- The fixed core of a direct-drive rotor motor. It holds the stator and both bearings.
- Datum: the mount's top face, on the rotor's axis, z up.
- Mount: four M4 screws from below at (±16, ±23). It is 56 mm wide along y and ends at x = 28.
- The arm's end cap goes on from there to x = 50, 54 mm wide, with its top at z = -0.5.
- Stator: 40 mm bore, its core from z = 13 to 29. Windings reach down to z = 10, from 28 mm radius outward.
- Bearings: two 6001 (12 × 28 × 8), at z = 5 to 13 and z = 22 to 30. A spring washer in a 1 mm gap preloads the upper one from below.
- The rotating bell is 96 mm across, with its rim at z = 7.
- Three 4.5 mm phase leads, side by side, leave toward -x.
- Load: 165 N upward, through the lower bearing's outer ring; 6.6 N m of torque.
- The windings need cooling air.
- 2,000 a year.

Bearing seats and stator seat must share one axis, so I turn the part from 6061 bar in two chuckings.

A 96 mm base, 6 mm thick, stands on the mount and stops 1 mm under the bell's rim. It is tapped right through for the M4 screws. The hub is just under 40 mm across, with a 46 mm shoulder at z = 13 on which the stator sits.

The bearing seats are 28.02 mm, an easy fit that retaining compound fills. Between them the bore narrows to 23 mm. The lower bearing pushes up against that step, so thrust goes straight into metal. The upper seat is 1 mm deeper than its bearing, for the spring washer.

Three 14 mm holes are for air, though the arm's end cap leaves only 0.5 mm under the outer one. A fourth opening is a 14 mm slot out to the rim, wide enough for the three leads at 13.5 mm.

CAD program (build123d, mm):

```python
"""Stator carrier. The mount's top face lies at z = 32 here. The vent toward -x is open to the rim, and the phase leads leave through it."""

import math
from collections import namedtuple
from build123d import *

Bore = namedtuple("Bore", "at along d depth thread", defaults=[0])  # thread: the tapped depth
PITCH = {3: 0.5, 4: 0.7, 5: 0.8, 6: 1.0, 10: 1.0}  # M10 is fine
UP = (0, 0, 1)
MOUNT_TOP = 32
MOTOR_SCREWS = (16, 23)
MOTOR_D = 96
CARRIER_TOP = 38
HUB_D = 40
HUB_TOP = 62
STATOR_Z = 45
BEARING_D = 28
BEARING_W = 8
BEARINGS_Z = (37, 54)
SEAT_D = BEARING_D + 0.02
PRELOAD_GAP = 1
CARRIER_VENTS = (4, 33, 14)
CARRIER_OUTSIDE = [(HUB_D / 2 - 0.8, HUB_TOP), (HUB_D / 2 - 0.02, HUB_TOP - 0.8), (HUB_D / 2 - 0.02, STATOR_Z), (23, STATOR_Z), (23, CARRIER_TOP),
                   (MOTOR_D / 2, CARRIER_TOP), (MOTOR_D / 2, MOUNT_TOP)]
CARRIER_UPPER = [(BEARING_D / 2 + 0.4, HUB_TOP), (SEAT_D / 2, HUB_TOP - 0.4), (SEAT_D / 2, BEARINGS_Z[1] - PRELOAD_GAP), (11.5, BEARINGS_Z[1] - PRELOAD_GAP)]
CARRIER_LOWER = [(BEARING_D / 2 + 0.5, MOUNT_TOP), (SEAT_D / 2, MOUNT_TOP + 0.5), (SEAT_D / 2, BEARINGS_Z[0] + BEARING_W), (11.5, BEARINGS_Z[0] + BEARING_W)]


def sin(degrees):
    return math.sin(math.radians(degrees))


def cos(degrees):
    return math.cos(math.radians(degrees))


def tan(degrees):
    return math.tan(math.radians(degrees))


def rounding(before, corner, after, radius):
    """Start, middle and end of the arc that rounds a corner."""
    a, b = (before - corner).normalized(), (after - corner).normalized()
    half = a.get_angle(b) / 2
    return corner + a * (radius / tan(half)), corner + (a + b).normalized() * (radius / sin(half) - radius), corner + b * (radius / tan(half))


def outline(points, plane=Plane.XY):
    """A face on the plane through corners (u, v) or (u, v, radius), facing the plane's way."""
    if sum(a[0] * b[1] - b[0] * a[1] for a, b in zip(points, [*points[1:], points[0]])) < 0:
        points = points[::-1]
    spots = [Vector(*p[:2]) for p in points]
    arcs = [rounding(spots[i - 1], s, spots[(i + 1) % len(spots)], points[i][2]) if len(points[i]) > 2 else (s,) for i, s in enumerate(spots)]
    edges = []
    for arc, following in zip(arcs, [*arcs[1:], arcs[0]]):
        if len(arc) > 1:
            edges.append(Edge.make_three_point_arc(*arc))
        if (arc[-1] - following[0]).length > 1e-6:
            edges.append(Edge.make_line(arc[-1], following[0]))
    return plane * Face(Wire(edges))


def rod(at, along, d, length, d_end=None):
    plane = Plane(at, z_dir=along)
    return Solid.make_cone(d / 2, d_end / 2, length, plane) if d_end else Solid.make_cylinder(d / 2, length, plane)


def bored(holes):
    """What drills and taps take out."""
    cuts = [rod(h.at, h.along, h.d - PITCH[h.d] if h.thread else h.d, h.depth) for h in holes if h.thread < h.depth]
    return cuts + [rod(h.at, h.along, h.d, h.thread) for h in holes if h.thread]


def about_z(profile):
    return outline(profile, Plane.XZ)


def round_about(count, radius, start=0):
    return [(radius * cos(start + k * 360 / count), radius * sin(start + k * 360 / count)) for k in range(count)]


def four(u, v):
    return [(u, v), (-u, v), (-u, -v), (u, -v)]


CARRIER_HOLES = [Bore((x, y, MOUNT_TOP), UP, 4, CARRIER_TOP - MOUNT_TOP, CARRIER_TOP - MOUNT_TOP) for x, y in four(*MOTOR_SCREWS)]
CARRIER_HOLES += [Bore((x, y, MOUNT_TOP), UP, CARRIER_VENTS[2], CARRIER_TOP - MOUNT_TOP) for x, y in round_about(*CARRIER_VENTS[:2], 180)[1:]]

_, radius, width = CARRIER_VENTS
with BuildPart() as part:
    revolve(about_z([*CARRIER_OUTSIDE, *CARRIER_LOWER, *CARRIER_UPPER[::-1]]), Axis.Z)
    with BuildSketch(Plane.XY.offset(MOUNT_TOP)):
        with Locations((-MOTOR_D / 2, 0)):
            SlotCenterToCenter(MOTOR_D - 2 * radius, width)
    extrude(amount=CARRIER_TOP - MOUNT_TOP, mode=Mode.SUBTRACT)
    add(bored(CARRIER_HOLES), mode=Mode.SUBTRACT)

result = part.part
```
